Two opposed 2 mm ropes turn the forearm of a rover, and this drum, fixed to the forearm, takes them at the elbow. Both must wind at a 42 mm pitch diameter, each with up to two turns; one ends here, in a sewn eye over a 4 mm shoulder screw with an M3 thread, and the other leads off to a tensioner. The pull reaches 440 N in one rope, for 8 N m. From the drum's middle, the forearm's two cheeks have inner faces at 29 mm to either side; they are 3 mm thick, with 14.84 mm bores, and the right one has four countersunk M3 holes on a 24 mm circle. A 12 mm shaft passes through, and the inner rings of its two bearings begin at 35 mm to either side. A tensioning bar leaves a radius of 26 mm free. The yearly need is two.

All its working faces are round, so the drum is turned in one piece from 6061. The rope's bay is 40 mm in diameter, which puts the centre of a 2 mm rope at 42 mm. It is 28 mm wide, room for both ropes to wind outward from the middle, and low rims of 43 mm keep them on.

Torque leaves through the right side only. There the hub is 32 mm in diameter and takes four M3 screws from the cheek, which hold the rope that ends here: 440 N × 21 mm, or 9.2 N m, at a 12 mm radius is about 190 N each. The left side merely has to reach its cheek, so a 20 mm neck saves weight.

At both ends a 14.8 mm spigot centres a cheek and runs on to the bearing's inner ring. The drum thus also serves as the 70 mm spacer between the bearings. The rope's shoulder screw sits in a seat sunk 2 mm below the bay's surface, which supports it beside the thread.

The part in FreeCAD (millimetres):

```python
"""Elbow drum. Its axis is z, its middle is z = 0, and its right side is at -z."""

import math

import FreeCAD as App
import Part
from FreeCAD import Vector

PITCH = {3: 0.5, 4: 0.7, 5: 0.8}
LEAD_IN = 0.4
B6801 = (12, 21, 5)
DRUM_D, DRUM_RIM, DRUM_LIP = 40, 43, 1.5
ELBOW_DRUM_W = 31
ELBOW_DRUM_HUB = 32
ELBOW_DRUM_NECK = 20
DRUM_CIRCLE = 24
PEG_D = 4
PEG_SUNK = 2
PEG_THREAD = 4
PEG_Y = 10
ELBOW_PEG = 120
SOCKET_W = 68
CHEEK_T = 2
BOSS_H = 4
FORE_IN = 29
ELBOW_SPIGOT = 14.8


def polar(radius, angle):
    return radius * math.cos(math.radians(angle)), radius * math.sin(math.radians(angle))


def circle_of(diameter, count, start=0):
    return [polar(diameter / 2, start + 360 * k / count) for k in range(count)]


# A place is a point on a face and the direction out of that face.
def under(points, z):
    return [(Vector(x, y, z), Vector(0, 0, -1)) for x, y in points]


def lifted(places, height):
    return [(point + out * height, out) for point, out in places]


def turned(*points):
    """Revolves a section (diameter, z), given counter-clockwise, with a lead-in on its outer corners."""
    spots, section = [Vector(d / 2, 0, z) for d, z in points], []
    for k, here in enumerate(spots):
        back, on = spots[k - 1] - here, spots[(k + 1) % len(spots)] - here
        if back.cross(on).y > 0 and abs(on.dot(back)) < 1e-6 and min(back.Length, on.Length) > 2.2 * LEAD_IN:
            section += [here + back.normalize() * LEAD_IN, here + on.normalize() * LEAD_IN]
        else:
            section.append(here)
    face = Part.Face(Part.makePolygon(section + [section[0]]))
    return face.revolve(Vector(0, 0, 0), Vector(0, 0, 1), 360)


def drill(solid, places, d, depth):
    for point, out in lifted(places, 0.01):
        solid = solid.cut(Part.makeCylinder(d / 2, depth + 0.02, point, out * -1))
    return solid


def tap(solid, places, d, depth):
    """Blind threads, with the tap drill three pitches deeper."""
    solid = drill(solid, places, d - PITCH[d], depth + 3 * PITCH[d])
    return drill(solid, places, d, depth)


def peg(turn, z):
    """The seat of a shoulder screw in a drum."""
    out = Vector(*polar(1, turn), 0)
    return out * (DRUM_D / 2 - PEG_SUNK) + Vector(0, 0, z), out


ELBOW_PEGS = [peg(ELBOW_PEG, -PEG_Y)]


def drum_blank(bore, width, below, above, pegs):
    """The ropes' bay between two rims."""
    low, high = ([(DRUM_D, width / 2 - DRUM_LIP), (DRUM_RIM, width / 2 - DRUM_LIP), (DRUM_RIM, width / 2), *steps, (bore, steps[-1][1])] for steps in (below, above))
    blank = turned(*[(d, -z) for d, z in low[::-1]], *high)
    blank = drill(blank, lifted(pegs, PEG_SUNK), PEG_D, PEG_SUNK)
    return tap(blank, pegs, 3, PEG_THREAD + 1)


CHEEK_IN = SOCKET_W / 2
BEARING_IN = CHEEK_IN + CHEEK_T + BOSS_H - B6801[2]
DRUM_SCREWS = circle_of(DRUM_CIRCLE, 4, 45)

hub, neck = ([(d, ELBOW_DRUM_W / 2), (d, FORE_IN), (ELBOW_SPIGOT, FORE_IN), (ELBOW_SPIGOT, BEARING_IN)] for d in (ELBOW_DRUM_HUB, ELBOW_DRUM_NECK))
drum = drum_blank(B6801[0], ELBOW_DRUM_W, hub, neck, ELBOW_PEGS)
drum = tap(drum, under(DRUM_SCREWS, -FORE_IN), 3, 8.5)

result = drum
Part.show(result)
```
